- Covers one row of mains terminals on a rail meter; swings open 90 degrees, stays attached, and is latched and wire-sealed when shut.
- Datum: centre of the meter's back; y toward the terminals, z forward, mm.
- It rests on a shoulder at z 44 that ends at y 44.75. The meter is at most 108 wide.
- A panel plate begins at z 49.5; anything further forward must pass its 46 high window.
- Between the sides stands a clear nose, 103.6 x 45, with side walls from x ±50.3 to ±51.8. Each has a 3.8 pivot slot at y 5.7, z 58.5, and an arc slot round it, radius 10.1 to 14.9, ending 3.7 forward of the pivot.
- Latch: a springy lug 9.8 wide, y 40.95 to 42.25, its 0.5 barb facing the nose at z 48.1. Wire eyes at x ±2.05, z 46.5.
- Open, it takes 30 N at its outer edge.
- 80,000 a year, indoors.

The plate has to lie behind the panel and the hinge in front of it, so the cover is a shallow tray with two cheeks reaching forward. The tray ends at z 49.5 and its face is 1.6 mm thick. The cheeks stop at y 21.5 and the fillets at their roots at about 22.9, so a pair of covers needs 45.8 mm of the 46 mm window.

I mould it in flame-retardant polycarbonate. Each cheek carries a 3.6 mm pivot and, at y 8.5, a dog 1.8 mm wide that runs in the arc slot. With 30 N acting 39 mm from the pivot and the dogs at about 12 mm, each dog takes 49 N. It is 4.2 mm long, so bending stays under 25 MPa. The heels are cut back 0.3 mm to swing clear of the shoulder.

A 10.8 x 2.8 mm slot admits the lug, and a ledge at z 47.9 sits under its barb. A ramp leads the sealing wire to the eyes and two notches let it out. Ribs round that space keep the wire away from the live screws.

The model, in build123d:

```python
"""Terminal cover."""

from build123d import *

WIDTH, HEIGHT, DEPTH = 107.5, 89.5, 64
WALL, CORNER, ROOT_R, DRAFT, PLAY = 2, 2, 0.5, 0.5, 0.2
SHOULDER = 44
RIM = 1.1
RIB = 1.4
RAIL_FACE = 5.5
CLEAR_W = 103.6
CLEAR_T = 1.5
NOSE_W = CLEAR_W - 2 * (CLEAR_T + PLAY)
COVER_FACE, COVER_T, COVER_R = RAIL_FACE + 44, 1.6, 1.2
COVER_EDGE, CHEEK_TOP, CHEEK_HEEL, CHEEK_R = 22.8, 21.5, 4.5, 4.4
COVER_BEAM, COVER_RIB_Y, HEEL_RELIEF, HEEL_L = 2.4, 36.6, 0.3, 14
PIVOT_Y = 5.7
PIVOT_Z = 58.5
PIVOT_D = 3.6
DOG_Y = 8.5
DOG_Z = 47.6
DOG_T = 1.8
LUG_Y = 41.6
LUG_T = 1.3
SLOT_Y = 41.7
SLOT_W = 10.8
SLOT_H = 2.8
RECESS_W, RECESS_Y, RAMP_Y, GUARD_W, SEAL_Y, GRIP_W = 6.4, 37.6, 39.2, 1.8, 43.8, 21
SEAL_Z = 46.5
SEAL_H = 2
LUG_FACE = LUG_Y - LUG_T / 2
SIDES = (1, -1)
CUT = Mode.SUBTRACT


def level(root, tip):
    return Plane((0, 0, root), x_dir=(1, 0, 0), z_dir=(0, 0, tip - root))


class Block(BasePartObject):
    """A rectangular boss or pocket, drafted from its root to its tip."""

    def __init__(self, width, height, root, tip, bevel=0, radius=0, mode=Mode.ADD):
        with BuildPart() as block:
            with BuildSketch() as outline:
                Rectangle(width, height)
                if bevel:
                    chamfer(outline.vertices(), bevel)
                if radius:
                    fillet(outline.vertices(), radius)
            extrude(amount=abs(tip - root), taper=DRAFT)
        super().__init__(level(root, tip) * block.part, mode=mode)


def cheek_outline():
    """In front of the cover's face it stays within the 46 window of a DIN 43880 cover plate."""
    front, neck = PIVOT_Z + CHEEK_R, (CHEEK_TOP + PLAY, COVER_FACE)
    with BuildSketch(Plane.YZ.offset(CLEAR_W / 2 + PLAY)) as side:
        with BuildLine():
            eye = CenterArc((PIVOT_Y, PIVOT_Z), CHEEK_R, 90, 103)
            Polyline(eye @ 1, (CHEEK_HEEL, SHOULDER), (COVER_EDGE + PLAY, SHOULDER), (COVER_EDGE + PLAY, COVER_FACE), neck, (CHEEK_TOP, front), eye @ 0)
        make_face()
        fillet(side.vertices().sort_by_distance((CHEEK_TOP, front))[0], CORNER)
        fillet(side.vertices().sort_by_distance(neck)[0], COVER_R)
    return side.sketch


def cover_hollow():
    """Leaves a wall along both long edges, and ribs that shut the sealing wire off from the screws"""
    inner, outer = COVER_EDGE + COVER_BEAM, HEIGHT / 2 - COVER_T
    with BuildPart() as hollow:
        with Locations((0, (inner + outer) / 2)):
            Block(WIDTH - 2 * COVER_BEAM, outer - inner, SHOULDER, COVER_FACE - COVER_T, bevel=1.5)
        with Locations((0, COVER_RIB_Y)):
            Block(WIDTH, RIB, COVER_FACE - COVER_T, SHOULDER, mode=CUT)
        with Locations((0, (COVER_RIB_Y + HEIGHT / 2) / 2)), GridLocations(GRIP_W + 2 * RIB, 1, 2, 1):
            Block(RIM, HEIGHT / 2 - COVER_RIB_Y, COVER_FACE - COVER_T, SHOULDER, mode=CUT)
    return hollow.part


inside, cheek_x = COVER_FACE - COVER_T, CLEAR_W / 2 + PLAY
with BuildPart() as cheek:
    extrude(cheek_outline(), amount=WALL)
    with Locations(((cheek_x + WIDTH / 2) / 2, 0)):
        Block(WIDTH / 2 - cheek_x, HEIGHT, SHOULDER, DEPTH, mode=Mode.INTERSECT)
    fillet(cheek.faces().sort_by(Axis.X)[-1].edges().filter_by_position(Axis.Z, COVER_FACE, DEPTH), 0.7)
    # The pivot, and the dog that stops the open cover
    with BuildSketch(Plane.YZ.offset(NOSE_W / 2 + PLAY)):
        with Locations((PIVOT_Y, PIVOT_Z)):
            Circle(PIVOT_D / 2)
        with Locations((DOG_Y, DOG_Z)):
            Circle(DOG_T / 2)
            Rectangle(DOG_T, DOG_Z - SHOULDER, align=(Align.CENTER, Align.MAX))
    extrude(amount=CLEAR_T + 3 * PLAY)
with BuildPart() as cover:
    Block(WIDTH, HEIGHT, SHOULDER, COVER_FACE, bevel=CORNER)
    fillet(cover.edges().group_by(Axis.Z)[-1], COVER_R)
    add(cover_hollow(), mode=CUT)
    fillet(cover.edges(Select.LAST).group_by(Axis.Z)[-1], ROOT_R)
    Block(2 * WIDTH, 2 * COVER_EDGE, COVER_FACE, SHOULDER, mode=CUT)
    split(bisect_by=Plane.XZ, keep=Keep.BOTTOM)
    add([cheek.part, cheek.part.mirror(Plane.YZ)])
    Block(2 * WIDTH, 2 * HEEL_L, SHOULDER, SHOULDER + HEEL_RELIEF, mode=CUT)  # the heels swing clear of the shoulder
    with Locations((0, SLOT_Y)):
        Block(SLOT_W, SLOT_H, COVER_FACE, inside - ROOT_R, mode=CUT)
    # Ledge for the lug's barbs
    with BuildSketch(Plane.YZ):
        Polygon((RAMP_Y, inside), (LUG_FACE, inside), (LUG_FACE, inside - 0.3), (LUG_FACE - 1, inside - 1.2), (RAMP_Y, inside - 1.2), align=None)
    extrude(amount=SLOT_W / 2, both=True)
    # The sealing wire's way: down the ramp, through the lug, out through two notches
    with BuildSketch(Plane.YZ):
        Polygon((RECESS_Y, COVER_FACE), (RAMP_Y, inside + 0.5), (RAMP_Y, SHOULDER), (SLOT_Y, SHOULDER), (SLOT_Y, COVER_FACE), align=None)
    extrude(amount=RECESS_W / 2, both=True, mode=CUT)
    low, high = SEAL_Z - SEAL_H / 2, SEAL_Z + SEAL_H / 2
    with BuildSketch(*[Plane.YZ.offset(s * (RECESS_W + GUARD_W) / 4) for s in SIDES]):
        Polygon((SLOT_Y, low), (HEIGHT, low), (HEIGHT, DEPTH), (SEAL_Y, DEPTH), (SEAL_Y, high), (SLOT_Y, high), align=None)
    extrude(amount=(RECESS_W - GUARD_W) / 4, both=True, mode=CUT)

result = cover.part
```
